An air cylinder lifts the boom of a sack manipulator. Its rear end has a spherical eye on a cross pin between two ears, and must stay in the middle of them. This part fills the space on each side.

What it meets:
- a 20 mm pin;
- ears with 50 mm between their faces;
- the eye's ball, 25 mm wide, with end faces 24 mm across;
- the eye's housing, 18 mm wide, whose mouth round the ball is 30 mm across. It tilts a little as the arm flexes and must stay free to do so.

The cylinder's force goes through the pin, so this part only takes light side loads. Two per machine, 400 a year.

Half of what the ball leaves between the ears is (50 − 25) / 2 = 12.5 mm. A ring 12 mm long centres the eye to within 0.5 mm and still slips in by hand when the ears have pulled together slightly in welding.

The bore is 20.5 mm, loose on the pin, because the ring only has to hang there. The outside is 28 mm: enough to cover the ball's end face, yet small enough for the housing to tilt by some 13° before it meets the ring.

It is turned from C45 tube and zinc-plated, with 0.5 mm chamfers on all four edges so that the pin finds its way through. Both ends are alike, so it can't be fitted the wrong way round.

The part in CadQuery (millimetres):

```python
"""Eye spacer. Centres the lift cylinder's rear eye between the frame's ears."""

import cadquery as cq

EDGE = 0.5  # lead-in chamfer
SHIM_D = 28
PIN_D = 20
EYE_SPACER_L = 12
outside = SHIM_D
bore = PIN_D + 0.5
length = EYE_SPACER_L
lead = EDGE

body = (
    cq.Workplane("XY")
    .circle(outside / 2)
    .circle(bore / 2)
    .extrude(length)
    .edges(cq.selectors.RadiusNthSelector(0))
    .chamfer(lead)
    .edges(cq.selectors.RadiusNthSelector(-1))
    .chamfer(EDGE)
)

result = body
```
